This cover closes the left side of a hand-held stuffer gun's drive and keeps fingers out of it; it carries no drive load. Measure x rearward from the back of the frame's nose, y up from the rod's axis, and z from the middle plane. The frame's body is 15 mm thick, with 3.1 mm through holes at (8.2, -14) and (45, -12.5); whatever passes through them is seated on the far side at z = -10. Its web is 4.2 mm thick and must stay bare above y = 26 for a hook. The handle is 20 mm thick. Pin heads reach z = 14.7 around (32, -34) and between (28, -24) and (36, -24). A 26.4 mm wide trigger fork swings through the underside between x = 4 and 40. On the rod's axis sit an 18 mm hexagon nut at the front and, behind x = 44, an 11 mm spring. Two drive plates slide on the rod between x = 17 and 34; they are 28 mm wide from y = -6.5 to 3.5 and narrow to 12 mm at y = 10. Under the spring, between y = -10.5 and -7.5, a finger of the frame as thick as the web runs back to x = 56.3, where it stops a release plate behind the cover. Hands will be wet and greasy. We need 50,000 a year.

With no load to carry, a 2 mm ABS shell is enough, injection moulded with a straight pull. The belly crowns to 19.5 mm from the middle plane, which clears the pin heads inside the wall. Above it the cover steps in twice, to 11 and 6.5 mm, and ends at y = 25 below the hook.

Every opening is a notch running out from the parting plane, so the mould needs no slides. The notches follow the frame with 0.2 mm of clearance and leave 0.4 mm a side for the trigger fork. Round notches of 22 and 16 mm clear the nut and the spring.

Two 5.8 mm posts stand on the frame's body over its holes. Each has a 2.4 mm pilot, 8.5 mm deep, for a 2.9 × 25 tapping screw from the far side. The screw reaches 7.5 mm into the post, so no head shows on this side.

The model, in FreeCAD:

```python
"""Left cover."""

from math import acos, atan2, degrees, hypot, radians, sqrt, tan
import FreeCAD as App
import Part
from FreeCAD import Vector

DRAFT, CORE_DRAFT = 1, 0.6
CHAMFER, GAP = 0.5, 0.2
ROD_D = 8
RELEASE_HOLE = 8.2
RELEASE_T = 3
RELEASE_X = 59
WEB_OUTLINE = [(-1, 10.3, 0), (65, 10.3, 3), (66, 16.5, 3), (38.5, 39, 3), (20.5, 39, 3), (-1, 24, 0)]
BODY_OUTLINE = [(-1, -19, 0), (2.6, -20.5, 2), (2.6, -31.5, 6), (17, -39, 10), (29, -41.5, 8), (38, -41, 1.5), (39.5, -49, 0), (53, -43, 0),
                (49, -37.5, 7), (49, -9, 2), (43, -7.5, 2), (43, 7.5, 3), (51.5, 10, 1), (49, 14, 2), (32, 16.8, 6), (15.5, 15.5, 6),
                (10, 13, 6), (-1, 13, 0)]
HANDLE_OUTLINE = [(38.5, -38.5, 2.7), (38, -45.5, 10), (57, -163, 2.7), (63.5, -133, 45), (54, -63.5, 5), (66.5, -57.5, 2.7), (49, -38.5, 2.7)]
HANDLE_W = 20
WEB, BODY_W = 4.2, 15
HOOK_Z = 20                                                 # the release plate, behind the cover, rocks on the frame at this height
STOP_OUTLINE = [(-10, -7.5, 0), (0, -7.5, 0.8), (0, -10.5, 0.8), (-10, -10.5, 0)]   # a finger that stops the release plate square
CHEEKS_W = 26.4
COVER_L, BELLY_TOP, BELLY_EDGE, STEP_EDGE = 54, 10.5, 3, 1.5
COVER_BOTTOM = [(0, -33, 3.5), (12, -33.5, 8), (33, -45.5, 14), (52.5, -37, 10), (COVER_L, -5, 60)]
STEPS = [(19.5, 11, 9), (25, 6.5, 13)]
CROWN_AT, CROWN_H, CROWN_ALONG, CROWN_UP = (22, -8), 19.5, 130, 360
COVER_WALL, NUT_NOTCH, SPRING_NOTCH = 2, 22, 16
TRIGGER_NOTCH = (4, 40, -30)                                # from x, to x, top
COVER_SCREWS = [(8.2, -14), (45, -12.5)]
PILOT_D = 2.3
PILOT_L = 8.5
COVER_BOSS_D = 5.8
COCK = degrees(acos(ROD_D / hypot(RELEASE_HOLE, RELEASE_T)) - atan2(RELEASE_T, RELEASE_HOLE))      # both edges of the hole bite
HINGE_X = RELEASE_X - HOOK_Z * tan(radians(COCK))
STOP_X = HINGE_X - RELEASE_T / 2


def outline(points, grow=0, z=0):
    """A wire at height z through counterclockwise (x, y, corner radius) points, grown or shrunk all round."""
    corners = []
    for i, (x, y, radius) in enumerate(points):
        x0, y0, _ = points[i - 1]
        x1, y1, _ = points[(i + 1) % len(points)]
        n0 = Vector(y - y0, x0 - x, 0).normalize()          # outward normals of the two sides
        n1 = Vector(y1 - y, x - x1, 0).normalize()
        miter = (n0 + n1) * (1 / (1 + n0.dot(n1)))
        side = 1 if n0.cross(n1).z > 0 else -1              # -1 in a hollow corner
        r = max(radius + side * grow, 0)
        centre = Vector(x, y, z) + miter * (grow - side * r)
        middle = (n0 + n1).normalize()
        corners.append([centre + n * (side * r) for n in (n0, middle, n1)])
    edges = []
    for i, (start, middle, end) in enumerate(corners):
        edges.append(Part.LineSegment(corners[i - 1][2], start).toShape())
        if start != end:
            edges.append(Part.Arc(start, middle, end).toShape())
    return Part.Wire(edges)


def round_top(part, radius):
    """Round all edges of the highest face."""
    top = max(part.Faces, key=lambda f: f.CenterOfMass.z)
    return part.makeFillet(radius, top.Edges)


def slab(points, height, grow=0, edge=0):
    """A profile drawn up from the parting plane with draft, its outer edges rounded."""
    top = outline(points, grow - height * tan(radians(DRAFT)), height)
    faces = []
    for face in Part.makeLoft([outline(points, grow), top], True, True).Faces:
        if not isinstance(face.Surface, (Part.Plane, Part.Cone)):       # the loft leaves sides at sharp corners as splines
            face = Part.Face(Part.makePolygon([v.Point for v in face.OuterWire.OrderedVertexes], True))
        faces.append(face)
    part = Part.Solid(Part.Shell(faces))
    return round_top(part, edge) if edge else part


def cover_body(inset=0):
    """The outside of a cover or, with an inset, the room in it."""
    x, y = CROWN_AT
    corner = BELLY_EDGE + CHAMFER
    radius = CROWN_ALONG - inset
    shoulder = CROWN_H - CROWN_ALONG + sqrt(radius**2 - COVER_L**2)
    left, right = Vector(x - COVER_L, y, shoulder), Vector(x + COVER_L, y, shoulder)
    arc = Part.Arc(right, Vector(x, y, CROWN_H - inset), left).toShape()
    sides = Part.makePolygon([left, Vector(x - COVER_L, y, -COVER_L), Vector(x + COVER_L, y, -COVER_L), right])
    arch = Part.Face(Part.Wire([arc, *sides.Edges]))
    crown = arch.revolve(Vector(0, y, CROWN_H - CROWN_UP), Vector(-1, 0, 0), 360)

    belly = [*COVER_BOTTOM, (COVER_L, BELLY_TOP, corner), (0, BELLY_TOP, corner)]
    body = slab(belly, CROWN_H + 1, -inset).common(crown)
    unify = Part.ShapeUpgrade.UnifySameDomain(body, True, True, True)   # joins the crown across its seam
    unify.build()
    body = round_top(unify.shape(), BELLY_EDGE - inset)
    for top, height, radius in STEPS:
        step = [(inset, 0, 0), (COVER_L - inset, 0, 0), (COVER_L - inset, top - inset, radius - inset), (inset, top - inset, 0)]
        body = body.fuse(slab(step, height - inset, edge=0 if inset else STEP_EDGE)).removeSplitter()
    return body


def cover_notches():
    """Where the frame, its nut, the trigger and the release spring pass through the covers."""
    x0, x1, top = TRIGGER_NOTCH
    notches = [slab(WEB_OUTLINE, WEB / 2 + GAP, GAP)]
    for points, width in ((BODY_OUTLINE, BODY_W), (HANDLE_OUTLINE, HANDLE_W)):
        notches.append(slab(points, width / 2 + GAP, GAP))
    notches.append(slab(STOP_OUTLINE[::-1], WEB / 2 + GAP, GAP).translated(Vector(STOP_X, 0, 0)))
    notches.append(slab([(x0, top, 0), (x0, 2 * top, 0), (x1, 2 * top, 0), (x1, top, 0)], CHEEKS_W / 2 + 2 * GAP))
    for x, diameter in ((0, NUT_NOTCH), (COVER_L, SPRING_NOTCH)):
        notch = Part.makeCylinder(diameter / 2, 4 * COVER_WALL)
        notch.Placement = App.Placement(Vector(x - 2 * COVER_WALL, 0, 0), App.Rotation(Vector(0, 1, 0), 90))
        notches.append(notch)
    return notches[0].multiFuse(notches[1:]).removeSplitter()


def cover_shell(post_d):
    """The wall of a cover, with two posts that stand on the frame's body."""
    room = cover_body(COVER_WALL / 4)
    top_r = post_d / 2 + CROWN_H * tan(radians(DRAFT))
    posts = [
        Part.makeCone(post_d / 2, top_r, CROWN_H, Vector(x, y, BODY_W / 2)).common(room)
        for x, y in COVER_SCREWS
    ]
    return cover_body().cut(cover_body(COVER_WALL)).cut(cover_notches()).multiFuse(posts).removeSplitter()


pilot_r = (PILOT_D + GAP / 2) / 2
pilots = [
    Part.makeCone(pilot_r, pilot_r - PILOT_L * tan(radians(CORE_DRAFT)), PILOT_L, Vector(x, y, BODY_W / 2))
    for x, y in COVER_SCREWS
]

result = cover_shell(COVER_BOSS_D).cut(pilots).removeSplitter()
Part.show(result)
```
